- The rear half of the cover round a robot's upper chassis. It carries two emergency stop buttons and a docking camera's window.
- Datum: the top face of the frame's upper plate, over the drive axle's centre; y runs rearward.
- M4 threads in the plate at x ±204, y 134 and x ±74, y 222.
- The front half ends at y 114, has a 3 mm wall, and is drilled for 2.9 mm tapping screws at y 102, at heights 5 and 64. Both halves share one outline, 250 mm to each side and 255 mm to the tail.
- A lid rests on both at height 76. The lower edge is at -4.
- Stop buttons: 22.3 mm holes at x ±150, height 44, square to the surface. A slap of about 100 N must not push one in.
- Camera: on the centreline at height 38; its view needs 44 x 14 mm behind a flush window 64 x 23 mm.
- Indoors, wiped. 1,500 a year.

This is a curved, visible skin with many fittings, needed 1,500 times a year, so it is moulded in PC-ABS with a 3 mm wall and painted. The outer face leans in by about 2.6°, which is its draft, and the tool opens upward.

Four hollow wells run down from the roof to the plate. Their 9.2 mm bores let the M4 screws and the driver in from above, and their feet are 3 mm thick.

At the seam, laps reach 22 mm forward inside the front half and keep the two faces level. A lap alone is 3.9 mm thick, too little for a tapping screw, so a rib behind it brings the thread to 6.4 mm, over two screw diameters. The screws enter square to the skin and run 13° forward of the rib's line. A rib centred on their heads would split, with only 0.2 to 1 mm of plastic between their holes and its front flank, so that flank stands 2 mm further forward, which leaves over 2 mm.

The window's recess is 1.5 deep with a sloping rim, and a slide in the tool forms it. The button and seam holes point in other directions and are drilled in a jig, which saves more slides. The slap on a button is still to be tested.

CAD program (FreeCAD, mm):

```python
"""Rear band. Here z = 0 is the floor, 209 below the brief's datum."""

import math
import FreeCAD as App
import Part
from FreeCAD import Vector

PLAN_HALF, PLAN_REAR = 250, 255
SIDE_R, CORNER_R, END_R = 650, 175, 330
WALL = 3
INLAY = 1.5
GLUE = 0.1
BAND_Z, CREASE_Z, CHAMFER_Z, LID_Z, TOP_Z = 205, 246, 281, 285, 288
BAND_SKIN = [(BAND_Z, 2), (CREASE_Z, 0.1), (CHAMFER_Z, -1.5), (TOP_Z, -6.5)]
BAND_SEAM_Y, BAND_SCREW_ANGLE, BAND_SCREW_Z = 114, 103, (214, 273)
REAR_WINDOW, REAR_WINDOW_Z, REAR_WINDOW_BEVEL = (68, 27), 247, 2.5
REAR_STOP_ANGLE, REAR_STOP_Z, STOP_HOLE = 153, 253, 22.3  # IEC 60947 panel hole
BAND_REAR_WELLS = (118, 166)
BAND_WELL_GROW = -24
WELL_D, WELL_BORE, WELL_FLOOR, WELL_DRAFT = 13.6, 9.2, 3, 1
PLATE_T = 4
UPPER_Z = BAND_Z + PLATE_T
CLEAR = {3: 3.4, 4: 4.5, 5: 5.5, 6: 6.6, 8: 9}  # ISO 273 clearance holes
PILOT = 2.3
SIDES = (-1, 1)
Z = Vector(0, 0, 1)


def sin(angle):
    return math.sin(math.radians(angle))


def cos(angle):
    return math.cos(math.radians(angle))


def tan(angle):
    return math.tan(math.radians(angle))


def block(x, y, z):
    return Part.makeBox(x[1] - x[0], y[1] - y[0], z[1] - z[0], Vector(x[0], y[0], z[0]))


def rod(d, start, end, point=Vector(0, 0, 0), way=Z):
    """A cylinder along a way, from one height over a point to another."""
    return Part.makeCylinder(d / 2, end - start, point + way * start, way)


def from_side(corners):
    """A prism across the whole width from corners (y, z)."""
    points = [Vector(-260, y, z) for y, z in corners]
    return Part.Face(Part.makePolygon(points + points[:1])).extrude(Vector(520, 0, 0))


def corner_centre():
    """The centre of the arc that joins a side of the plan to its end."""
    side, end = Vector(PLAN_HALF - SIDE_R, 0, 0), Vector(0, PLAN_REAR - END_R, 0)
    a, b, d = SIDE_R - CORNER_R, END_R - CORNER_R, (end - side).Length
    along, way = (a * a - b * b + d * d) / (2 * d), (end - side).normalize()
    return side + way * along + Z.cross(way) * math.sqrt(a * a - along * along)


def on_plan(angle, grow, z=0):
    """The point of the plan's rear half whose normal is turned by angle from straight ahead toward +x."""
    turn = 180 - abs(angle)
    centre, radius = corner_centre(), CORNER_R
    if sin(turn) < centre.x / (END_R - CORNER_R):
        centre, radius = Vector(0, centre.y - math.sqrt((END_R - CORNER_R) ** 2 - centre.x ** 2), 0), END_R
    elif cos(turn) < centre.y / (SIDE_R - CORNER_R):
        centre, radius = Vector(PLAN_HALF - SIDE_R, 0, 0), SIDE_R
    p = centre + Vector(sin(turn), cos(turn), 0) * (radius + grow)
    return Vector(math.copysign(p.x, angle), p.y, z)


def plan(grow, z=0):
    """The rear half of the plan as a wire, closed by a line at y = 0."""
    rear = corner_centre()
    side = 180 - math.degrees(math.acos(rear.y / (SIDE_R - CORNER_R)))
    end = 180 - math.degrees(math.asin(rear.x / (END_R - CORNER_R)))
    arcs = [(90, (90 + side) / 2, side), (side, (side + end) / 2, end), (end, 180, -end),
            (-end, -(side + end) / 2, -side), (-side, -(90 + side) / 2, -90)]
    edges = [Part.Arc(*[on_plan(t, grow, z) for t in arc]).toShape() for arc in arcs]
    edges.append(Part.makeLine(on_plan(-90, grow, z), on_plan(90, grow, z)))
    return Part.Wire(edges)


def grow_at(z):
    rows = BAND_SKIN
    (z0, g0), (z1, g1) = next((pair for pair in zip(rows, rows[1:]) if z <= pair[1][0]), rows[-2:])
    return g0 + (g1 - g0) * (z - z0) / (z1 - z0)


def skin(inset=0, bottom=BAND_Z, top=TOP_Z):
    """The solid inside the band's outer face, or inside a layer that lies inset under it."""
    rows = BAND_SKIN
    lines = [(a, b, inset * math.hypot(1, (b[1] - a[1]) / (b[0] - a[0]))) for a, b in zip(rows, rows[1:])]
    lines = [((b[1] - a[1]) / (b[0] - a[0]), a[1] - shift - (b[1] - a[1]) / (b[0] - a[0]) * a[0]) for a, b, shift in lines]
    knees = [row[0] if abs(p[0] - q[0]) < 0.05 else (q[1] - p[1]) / (p[0] - q[0]) for row, p, q in zip(rows[1:], lines, lines[1:])]
    levels = [bottom, *(z for z in knees if bottom < z < top), top]
    grows = [lines[sum(z > k for k in knees)] for z in levels]
    return Part.makeLoft([plan(m * z + c, z) for z, (m, c) in zip(levels, grows)], True, True)


def layer(outer, inner):
    """What lies between two insets of the band's skin."""
    return skin(outer).cut(skin(inner, BAND_Z - 1, TOP_Z + 1))


def on_skin(angle, z):
    """The point of the band's skin there and the way outward from it."""
    lean = grow_at(z - 0.5) - grow_at(z + 0.5)
    return on_plan(angle, grow_at(z), z), Vector(sin(angle), -cos(angle), lean).normalize()


def well(depth, inset=0):
    """A screw well standing on z = 0: its outside, or the layer that lies inset in its wall."""
    r = WELL_D / 2 - inset
    floor = inset * WELL_FLOOR / ((WELL_D - WELL_BORE) / 2)
    return Part.makeCone(r, r + (depth - floor) * tan(WELL_DRAFT), depth - floor, Vector(0, 0, floor))


def well_bore(depth):
    return well(depth, (WELL_D - WELL_BORE) / 2).fuse(rod(CLEAR[4], -1, WELL_FLOOR + 1))


BAND_SEATS = [on_skin(side * BAND_SCREW_ANGLE, z) for side in SIDES for z in BAND_SCREW_Z]
STOP_SEATS = [on_skin(side * REAR_STOP_ANGLE, REAR_STOP_Z) for side in SIDES]


def from_behind(w, h, z):
    """A level stadium at height z, drawn out through the rear wall."""
    r, middle, y = h / 2, (w - h) / 2, 100
    right = [Vector(middle, y, z - r), Vector(middle + r, y, z), Vector(middle, y, z + r)]
    left = [Vector(-middle, y, z + r), Vector(-middle - r, y, z), Vector(-middle, y, z - r)]
    wire = Part.Wire([Part.Arc(*right).toShape(), Part.makeLine(right[2], left[0]),
                      Part.Arc(*left).toShape(), Part.makeLine(left[2], right[0])])
    return Part.Face(wire).extrude(Vector(0, 200, 0))


def band_wells(angles):
    return [on_plan(side * a, BAND_WELL_GROW, UPPER_Z) for a in angles for side in SIDES]


SEAM_GRIP = WALL + 6.5


def tongue_field():
    foot, head, root = UPPER_Z + 1, CHAMFER_Z - 3, LID_Z - WALL + 1
    corners = [(-22, foot), (1.6, foot), (3, root), (0, root), (0, head), (-21, head)]
    return from_side([(y + BAND_SEAM_Y, z) for y, z in corners])


def tongues(outer=WALL + GLUE, inner=WALL + 4):
    """The laps of the rear band that reach forward inside the front band."""
    return layer(outer, inner).common(tongue_field())


def rear_window_bevel():
    """The sloping rim round the rear window's recess; its ends follow the band's curve."""
    (w, h), tail = REAR_WINDOW, PLAN_REAR + grow_at(REAR_WINDOW_Z)
    middle = (w - h) / 2

    def end(side, rise):
        r = h / 2 + REAR_WINDOW_BEVEL * (1 + rise / INLAY)
        points = []
        for a in (0, 90, 180):
            x = side * (middle + r * sin(a))
            points.append(Vector(x, tail + rise - x * x / (2 * END_R), REAR_WINDOW_Z + r * cos(a)))
        return points

    rims, spans = {side: [] for side in SIDES}, []
    for rise in (-2 * INLAY, INLAY):
        left, right = end(-1, rise), end(1, rise)
        for side, points in zip(SIDES, (left, right)):
            rims[side].append(Part.Wire([Part.Arc(*points).toShape(), Part.makeLine(points[2], points[0])]))
        spans.append(Part.makePolygon([left[0], right[0], right[2], left[2], left[0]]))
    return Part.makeLoft(spans, True, True).fuse([Part.makeLoft(rims[side], True, True) for side in SIDES])


def rear_band_moulding():
    band = skin(top=LID_Z).cut(skin(WALL, BAND_Z - 1, LID_Z - WALL))
    band = band.cut(Part.Face(plan(BAND_WELL_GROW - 12, LID_Z - WALL - 1)).extrude(Vector(0, 0, WALL + 2)))
    band = band.fuse(tongues(1, WALL + 1))
    band = band.cut(block((-300, 300), (-300, BAND_SEAM_Y), (0, 300)))
    band = band.fuse(tongues()).removeSplitter()
    y, foot, head = BAND_SEATS[0][0].y, UPPER_Z + 1, CHAMFER_Z - 3  # a rib behind each lap gives the seam screws two diameters of thread; its front stands 2 further out, as they run forward
    rib_field = from_side([(y - 5.4, foot), (y + 3.4, foot), (y + 4.4, head), (y - 6.4, head)])
    band = band.fuse(layer(WALL + 3, SEAM_GRIP).common(rib_field)).removeSplitter()
    spots = band_wells(BAND_REAR_WELLS)
    band = band.fuse([well(LID_Z - UPPER_Z - 1).translated(p) for p in spots]).removeSplitter()
    band = band.cut([well_bore(LID_Z - UPPER_Z + 1).translated(p) for p in spots])
    recess = from_behind(*REAR_WINDOW, REAR_WINDOW_Z).fuse(rear_window_bevel())
    band = band.cut(recess.cut(skin(INLAY)))
    return band.cut(from_behind(44, 14, REAR_WINDOW_Z))


def make_rear_band():
    band = rear_band_moulding()
    band = band.cut([rod(STOP_HOLE, -WALL - 2, 1, *seat) for seat in STOP_SEATS])
    return band.cut([rod(PILOT, -SEAM_GRIP - 1, 0, *seat) for seat in BAND_SEATS])


result = make_rear_band()
Part.show(result)
```
